An underwater drone lays coral larvae through a bar across its belly, with one arm on each side of a PVC tee. 40 arms a year.

Datum: the tee's middle; distances run outward.
- The tee's socket takes 25 mm pipe. Its floor is at 12 mm, its mouth at 32 mm.
- A clamp with a 25 mm bore grips the arm from 124 to 144 mm.
- The outer end, at 456 mm, is closed by a plug that enters by 12 mm, stands out by 4 mm and fits a 21 mm bore.
- Flow: 0.4 litres a minute of sea water with larvae, released downward and evenly, from near the tee out to at least 375 mm. Streams at most 85 mm apart.
- Nothing may harm the larvae; no copper or brass.
- Air must escape as the drone dives.
- A knock of 100 N from ahead at the tip.

Standard 25 mm PVC pressure pipe fits the tee, glues to it and is harmless to larvae. So the arm is a sawn length of 444 mm, with holes drilled in a jig.

Even flow needs a pipe much wider than its outlets. The 21 mm bore has 346 mm²; six outlets of 2.5 mm have 29 mm². Water creeps along the pipe at 19 mm/s and leaves at 0.23 m/s, so the first outlet gets hardly more than the last.

The outlets are 76 mm apart, from 42 to 422 mm. That pitch also keeps them out of the tee, the clamp and the plug; the second ends nearly 5 mm before the clamp. The gap across the tee sets where the row starts: the first outlets of the two arms are 2 × 42 = 84 mm apart, 1 mm less than allowed. With the row 2 mm further out they would be 88 mm apart, 3 mm too much.

A 1.5 mm hole on top, just inside the plug, lets out air.

The 2 mm wall carries the knock: 100 N × 316 mm over a section modulus of 770 mm³ is 41 MPa, against about 50 for PVC. The margin is small. It helps that the outlets look down, where a knock from ahead puts almost no stress.

The part in OpenSCAD (millimetres):

```openscad
// Spreader arm. 25 mm PVC pressure pipe along z; the outlets look along -y.
//
// z = 0 is the arm's inner end, 12 mm out from the tee's middle. On the drone -y is down, so FORE here means down and AFT up.

$fn = 96;

FORE = [90, 0, 0];  // turns z to -y
AFT = [-90, 0, 0];  // turns z to +y
BAR_L = 920;
BAR_D = 25;
BAR_WALL = 2;
// on each arm
OUTLET_D = 2.5;
OUTLETS = 6;
OUTLET_PITCH = 76;
BLEED_D = 1.5;
TEE_L = 64;
TEE_SOCKET = 20;
PLUG_L = 12;
PLUG_HEAD = 4;
eps = 0.1;

ARM_START = TEE_L / 2 - TEE_SOCKET;
ARM_L = BAR_L / 2 - PLUG_HEAD - ARM_START;

// Round cutter from a place on the surface, inwards against way.
module drill(at, way, d, depth) {
    translate(at)
        rotate(way)
            translate([0, 0, -depth])
                cylinder(d = d, h = depth + eps);
}

difference() {
    linear_extrude(ARM_L)
        difference() {
            circle(BAR_D / 2);
            circle(BAR_D / 2 - BAR_WALL);
        }

    // the first two streams are 84 apart across the tee
    for (k = [0 : OUTLETS - 1])
        drill([0, -BAR_D / 2, (k + 0.5) * OUTLET_PITCH + 4 - ARM_START], FORE, OUTLET_D, 2 * BAR_WALL);

    // on top, lets the air out as it dives
    drill([0, BAR_D / 2, ARM_L - PLUG_L - 4], AFT, BLEED_D, 2 * BAR_WALL);
}
```
